Each wheel sits between two plates that swing together, 62 mm apart inside. Two shock absorbers push down on this frame, one beside each plate, and this part is what they push on. We need eight a year.

The shock eyes are 10 mm wide with a 6.04 mm bore, and must turn freely a few degrees. Each plate has a 3.4 mm hole on the part's axis, reached from outside. The wheel is 152 mm in diameter, and its axle lies 33 mm to one side of this axis and 80 mm below. If the whole robot lands on one wheel, each eye presses with 140 N. Expect dust, and frequent removal in the pits.

Two eyes must turn close to the plates and stay there, which suggests a stepped pin. It is turned from 7075 bar, whose threads stand repeated removal better than softer 6061, and left bare.

The pin is 62 mm long, so it also spaces the plates. Each end has a 5.96 mm journal 10.4 mm long, which leaves the 10 mm eye 0.4 mm of side play. Between them the pin is 10 mm thick, and its shoulders keep the eyes outward. That thickness still clears the tyre by 5.5 mm.

An M3 thread 8 mm deep in each end takes a screw through the plate. The eye's load acts 5.2 mm from the plate, so the moment is 140 x 5.2 = 730 N mm. On the journal, weakened by its thread, that gives about 37 MPa, far below what 7075 stands.

The part in build123d (millimetres):

```python
"""Shock pin."""

from build123d import *

PITCH = {2: 0.4, 2.5: 0.45, 3: 0.5, 4: 0.7, 5: 0.8, 6: 1, 8: 1.25}  # ISO metric coarse
SWING_GAP = 62
SHOCK_PIN = 6
EYE_W = 10
SHOCK_Y = SWING_GAP / 2 - EYE_W / 2 - 0.2  # each side of the wheel's middle
Z = Vector(0, 0, 1)
CUT = Mode.SUBTRACT


def outline(corners, mode=Mode.ADD):
    """A closed outline in the open sketch; a corner's third number is its radius."""
    face = Face(Wire.make_polygon([corner[:2] for corner in corners]))
    for x, y, *radius in corners:
        if radius:
            face = face.fillet_2d(radius[0], [face.vertices().sort_by_distance((x, y, 0))[0]])
    add(face, mode=mode)


def turned(profile, mode=Mode.ADD, points=((0, 0, 0),), way=Z):
    """Revolves (radius, height) corners about the way."""
    with BuildSketch(Plane.XZ) as section:
        outline(profile)
    body = Solid.revolve(section.sketch.face(), 360, Axis.Z)
    with Locations(*[Plane(point, z_dir=way) for point in points]):
        add(body, mode=mode)


def tapped(d, points, way, depth, pitch=None):
    """Blind threads, with the tap drill's run-out and point."""
    pitch = pitch or PITCH[d]
    core, end = round((d - pitch) * 20) / 40, depth + 2 * pitch
    turned([(0, 0), (d / 2, 0), (d / 2, depth), (core, depth), (core, end), (0, end + 0.6 * core)], CUT, points, way)


r, shoulder = SHOCK_PIN / 2 - 0.02, SWING_GAP / 2 - SHOCK_Y + EYE_W / 2 + 0.2
half = [(0, 0), (r - 0.3, 0), (r, 0.3), (r, shoulder), (4.7, shoulder), (5, shoulder + 0.3)]
with BuildPart() as pin:
    turned(half + [(x, SWING_GAP - z) for x, z in reversed(half)])
    tapped(3, [(0, 0, 0)], Z, 8)
    tapped(3, [(0, 0, SWING_GAP)], -Z, 8)

result = pin.part
```
